- One piece that shuts both the spout and the air vent of a drinking bottle when its cover is closed. Depths are below the cover's ceiling.
- Carried by a rigid post, 10 mm across and 4.5 long, with four heads reaching 12.4 mm across between 3.0 and 4.5 deep.
- Spout: concentric with the post, rounded rim at 2.9 deep, 18.8 mm inside and 22.4 outside.
- Vent: 19 mm behind the post, rim at 11.2 deep, 5.2 mm across with a 2 mm hole. A peg above it is 3.2 mm across and 8.4 long.
- Must hold 0.1 bar, yet push back on the spout with no more than 25 N, since a thumb closes the cover.
- Comes off by hand for washing at 70 °C. Food contact; 100,000 a year.

A solid pad squeezed 20% on the spout's rim would push back with about 40 N, well over the limit. The seal is therefore a lip that bends. It is 1.8 mm thick and 24 mm across, and its underside lies 3.7 mm deep, so the rim lifts it by 0.8 mm into the air space behind. I estimate 11 N. Over the 394 mm² inside the rim's outer edge, that holds about 0.28 bar.

The material is silicone of 40 Shore A, compression-moulded and post-cured. The lip surrounds a cup, closed below by a shallow dome, that buttons over the post's heads. Its 9.6 mm bore grips the 10 mm post, and the soft cup strips off both its core and the post.

A thin tail leads to the vent's plug, so there is no loose second seal. The plug is 5.6 mm across and 11.9 long. The vent squeezes its 3.5 mm tip by 0.7 mm, or 20%.

The model, in FreeCAD:

```python
"""Spout seal."""

import math

import FreeCAD as App
import Part
from FreeCAD import Vector

WALL = 1.8
LID_H = 22
SPOUT_TOP = 41.3
SPOUT_Y = -5
VENT_Y = 14
VENT_TOP = 33
ROOF_Z = 24
UNDER_ROOF = ROOF_Z - WALL
SEAL_R, HUB_R, DOME_H = 12, 7.8, 1.5
LIP_T, LIP_BEND, SEAL_STRETCH = 1.8, 0.8, 0.2
POST_R = 5
POST_L = 4.5
HEAD_R = 6.2
HEAD_H = 1.5
PLUG_R, PLUG_TIP, PLUG_SQUEEZE, PLUG_PEG_R = 2.8, 3.5, 0.7, 1.6  # shuts the vent
LIP_LOW = LID_H + UNDER_ROOF - SPOUT_TOP + LIP_BEND
PLUG_L = LID_H + UNDER_ROOF - VENT_TOP + PLUG_SQUEEZE


def outline(*corners):
    """A face through the corners (u, v) or (u, v, radius)."""
    # The first corner is sharp, and the rounded ones are square
    points = [Vector(c[0], 0, c[1]) for c in corners]
    edges = []
    last = points[0]
    for i in range(1, len(points)):
        corner, radius = points[i], corners[i][2:]
        if radius:
            back = (points[i - 1] - corner).normalize() * radius[0]
            ahead = (points[(i + 1) % len(points)] - corner).normalize() * radius[0]
            middle = corner + (back + ahead) * (1 - math.sqrt(0.5))
            edges.append(Part.LineSegment(last, corner + back).toShape())
            edges.append(Part.Arc(corner + back, middle, corner + ahead).toShape())
            last = corner + ahead
        else:
            edges.append(Part.LineSegment(last, corner).toShape())
            last = corner
    edges.append(Part.LineSegment(last, points[0]).toShape())
    return Part.Face(Part.Wire(edges))


def turned(*corners):
    """The solid that the corners (r, z) or (r, z, radius) sweep round the z axis."""
    return outline(*corners).revolve(Vector(0, 0, 0), Vector(0, 0, 1), 360)


def dome(r, height, base):
    """A dome that hangs down from z = base."""
    ball_r = (r**2 + height**2) / (2 * height)
    mid_z = base - height + ball_r - math.sqrt(ball_r**2 - (r / 2) ** 2)
    tip, rim, centre = Vector(0, 0, base - height), Vector(r, 0, base), Vector(0, 0, base)
    wire = Part.Wire([
        Part.Arc(tip, Vector(r / 2, 0, mid_z), rim).toShape(),
        Part.LineSegment(rim, centre).toShape(),
        Part.LineSegment(centre, tip).toShape(),
    ])
    return Part.Face(wire).revolve(Vector(0, 0, 0), Vector(0, 0, 1), 360)


bore_r, lip_top, plug_y = POST_R - SEAL_STRETCH, LIP_T - LIP_LOW, VENT_Y - SPOUT_Y

# Domed cup that buttons over the cover's post, and its lip
seal = turned((0, -POST_L - 0.2), (HUB_R, -POST_L - 0.2), (HUB_R, -LIP_LOW, 0.5), (SEAL_R, -LIP_LOW, 0.5), (SEAL_R, lip_top, 0.5),
              (HUB_R, lip_top, 0.5), (HUB_R, 0, 0.5), (0, 0))
seal = seal.fuse(dome(HUB_R, DOME_H + 0.7, -POST_L - 0.2))
seal = seal.cut(
    turned((0, 0), (bore_r, 0), (bore_r, HEAD_H - POST_L), (HEAD_R, HEAD_H - POST_L), (HEAD_R, -POST_L, 0.5), (0, -POST_L))
)

# Tail with the vent's plug
tail_t = LIP_T - 0.6
tail = Part.makeBox(PLUG_R, plug_y - SEAL_R + 0.7, tail_t,
                    Vector(-PLUG_R / 2, SEAL_R - 0.7, lip_top - LIP_T / 2 - tail_t / 2))
plug = turned((0, 0), (PLUG_R, 0, 0.5), (PLUG_R, -PLUG_L, 1.5), (0, -PLUG_L)).translated(Vector(0, plug_y, 0))
peg_hole = Part.makeCylinder(PLUG_PEG_R - SEAL_STRETCH, PLUG_L - PLUG_TIP, Vector(0, plug_y, 0), Vector(0, 0, -1))

result = seal.fuse(tail).fuse(plug).cut(peg_hole).removeSplitter()
Part.show(result)
```
